Between a robot's tool flange and our gripper body we need a centring piece. Measure from the flange's face.

The flange is Ø63, with a Ø31.5 H7 recess 6.5 mm deep, four M6 threads on Ø50 at 45° to the pin, and a Ø6 pin hole at radius 25. A Ø6 × 12 dowel stands in that hole and projects 5.5 mm. Other makers' flanges vary slightly in the distance between recess and pin, and the piece must still go on.

The gripper body has a flat top, 50 mm wide, and its four M6 bolts pass through to the flange. The bolts leave 12 mm for this piece. It carries 3.6 kg and up to 12 Nm of twist. The dowel must not fall out while the gripper is bolted on. 2,000 a year.

Two features could both try to locate the piece, so each gets one task. A Ø31.46 spigot, 4 mm high, centres it in the recess. The dowel only sets the angle, in a slot that points at the centre: 6.04 mm wide and 7 mm long, so the pin distance may stray by 0.5 mm either way.

The slot is 6.5 mm deep in a disc 12 mm thick. Its closed floor, 5.5 mm thick, shuts the dowel in between adapter and flange. A slot of 5.5 mm would end just where the dowel does, and a 12 mm dowel may be up to 0.5 mm longer: it could then hold the disc off the flange. At 6.5 mm even the longest dowel has 0.5 mm to spare.

If the dowel alone had to take 12 Nm, it would push with 12 / 0.025 = 480 N, or about 15 MPa on the slot's side. 6061 bears that easily and is light at the end of the arm. The disc is turned to Ø60, just inside the flange's edge, then drilled with four 6.6 mm bolt holes and slotted. Its rims are chamfered.

The model, in FreeCAD:

```python
"""Gripper adapter."""

import math
import FreeCAD as App
import Part
from FreeCAD import Vector

CLEARANCE = {2: 2.4, 2.5: 2.9, 3: 3.4, 4: 4.5, 6: 6.6}
SPIGOT_PLAY = 0.02
TOOL_DOWEL_IN = 5.5
FLANGE_CIRCLE = 25
FLANGE_M = 6
FLANGE_RECESS = 31.5
FLANGE_PIN = 6
DIAGONALS = (45, 135, 225, 315)
ADAPTER_R, ADAPTER_H, ADAPTER_SPIGOT = 30, 12, 4
ADAPTER_SLOT_L, ADAPTER_SLOT_W = 7, FLANGE_PIN + 0.04  # the spigot centres the adapter, and the flange's dowel clocks it in this radial slot
ADAPTER_SLOT_DEEP = TOOL_DOWEL_IN + 1  # the dowel may be 0.5 longer, and must not hold the adapter off the flange
CHAMFER = 0.5
Z = Vector(0, 0, 1)


def polar(r, angle, z=0):
    return Vector(r * math.cos(math.radians(angle)), r * math.sin(math.radians(angle)), z)


def half_section(*corners):
    """The face that is revolved about Z. A corner is (r, z)."""
    points = [Vector(r, 0, z) for r, z in corners]
    return Part.Face(Part.makePolygon(points + points[:1]))


def holes(places, d, deep, way=-Z):
    """Holes that start at these places and run along way."""
    return [Part.makeCylinder(d / 2, deep, p, way) for p in places]


def circle_of(r, angles, z=0):
    return [polar(r, a, z) for a in angles]


def adapter_section():
    spigot = FLANGE_RECESS / 2 - SPIGOT_PLAY
    return half_section(
        (0, -ADAPTER_H),
        (ADAPTER_R - CHAMFER, -ADAPTER_H),
        (ADAPTER_R, -ADAPTER_H + CHAMFER),
        (ADAPTER_R, -CHAMFER),
        (ADAPTER_R - CHAMFER, 0),
        (spigot, 0),
        (spigot, ADAPTER_SPIGOT - CHAMFER),
        (spigot - CHAMFER, ADAPTER_SPIGOT),
        (0, ADAPTER_SPIGOT),
    )


def radial_slot():
    r = ADAPTER_SLOT_W / 2
    outer = FLANGE_CIRCLE + ADAPTER_SLOT_L / 2 - r
    inner = FLANGE_CIRCLE - ADAPTER_SLOT_L / 2 + r
    a, b = Vector(r, outer, 0), Vector(-r, outer, 0)
    c, d = Vector(-r, inner, 0), Vector(r, inner, 0)
    outline = Part.Wire([
        Part.Arc(a, Vector(0, outer + r, 0), b).toShape(),
        Part.LineSegment(b, c).toShape(),
        Part.Arc(c, Vector(0, inner - r, 0), d).toShape(),
        Part.LineSegment(d, a).toShape(),
    ])
    return Part.Face(outline).extrude(Vector(0, 0, -ADAPTER_SLOT_DEEP))


# mates with ISO 9409-1-50-4-M6
adapter = adapter_section().revolve(Vector(0, 0, 0), Z, 360)
for hole in holes(circle_of(FLANGE_CIRCLE, DIAGONALS), CLEARANCE[FLANGE_M], ADAPTER_H):
    adapter = adapter.cut(hole)
adapter = adapter.cut(radial_slot())

result = adapter
Part.show(result)
```
